Wanted: the sweeping member that holds up the outer part of a pendant's frame, in full view. Distances are from the pendant's vertical axis, heights from the axis of its horizontal bar.

At the top, a hub carries a sideways peg, 6 mm across, at 350 mm height. Its shoulder is 30.5 mm out, and the peg goes 2.5 mm further. A 3 mm bore runs through the peg into the hollow hub. This member runs vertically past it, with its axis at 38 mm, up to 366 mm, where an ornament with a 12.75 mm peg, 6 mm long, closes it.

At the bottom, a post stands at 281 mm. Its round socket, 15.1 mm across, faces the hub; the socket's axis meets the post's at 61 mm height and falls 6 degrees toward the post. The floor is 2 mm short of the post's axis, and a 7 mm drain up that axis breaks through it.

In the worst case it is pulled with 170 N along the line between the two joints. The frame is brazed, then plated. 3,000 a year.

The neighbours fix both end directions: vertical at the top, 6 degrees below level at the post. One bend of 84 degrees joins them. I use mild steel tube, 15 mm across with a 1 mm wall; it fits the socket, and its 13 mm bore takes the ornament's peg.

The radius is 250 mm. That is close to the largest that fits, and it still leaves 54 mm straight at the top and 17 mm at the bottom. About 7 mm of the lower straight sits in the socket. At nearly 17 diameters the thin wall bends without wrinkles.

A sweeping tube pulled at its ends tries to straighten. At its deepest it lies 83 mm off the line of pull: 170 N × 83 mm / 144 mm³ = 98 MPa, well under mild steel's 235.

A 6.1 mm hole, 16 mm below the top, goes through the hub side only. It takes the peg, and the outer face stays plain. Air and plating liquor leave through the peg's bore and the post's drain, so the tube needs no vent of its own.

The part in CadQuery (millimetres):

```python
"""Arm.

The origin is on the tube's axis at its top end, 38 mm out from the pendant's axis
and 366 mm above the bar's; y points to the post, z up. ARM_TOP, ARM_FOOT and
SPACER_Z are heights from a level 200 mm below the bar's axis.
"""

from math import cos, radians, sin
import cadquery as cq

POST_Y = 281
ARM_Y = 38
BRAZE_GAP = 0.1
ARM_D, ARM_WALL, ARM_R, ARM_BEND, ARM_TOP, ARM_FOOT = 15, 1, 250, 84, 566, 261
SOCKET_FLOOR = 2
SPACER_Z, PEG_D = 550, 6
ARM_WAY = cq.Vector(0, sin(radians(ARM_BEND)), -cos(radians(ARM_BEND)))
ARM_RUN = (POST_Y - ARM_Y - ARM_R * (1 - cos(radians(ARM_BEND)))) / ARM_WAY.y
ARM_DROP = ARM_TOP - ARM_FOOT - ARM_R * ARM_WAY.y + ARM_RUN * ARM_WAY.z


def bow(angle):
    """The point on the bend, angle degrees from its start."""
    a = radians(angle)
    return ARM_R * (1 - cos(a)), -ARM_DROP - ARM_R * sin(a)


path = (
    cq.Workplane("YZ")
    .moveTo(0, 0)
    .lineTo(0, -ARM_DROP)
    .threePointArc(bow(ARM_BEND / 2), bow(ARM_BEND))
    .polarLine(ARM_RUN - SOCKET_FLOOR, ARM_BEND - 90)
)
peg_hole = (
    cq.Workplane("XZ", origin=(0, 0, SPACER_Z - ARM_TOP))
    .circle((PEG_D + BRAZE_GAP) / 2)
    .extrude(ARM_D)
)
arm = (
    cq.Workplane("XY")
    .circle(ARM_D / 2)
    .circle(ARM_D / 2 - ARM_WALL)
    .sweep(path)
    .cut(peg_hole)
)

result = arm
```
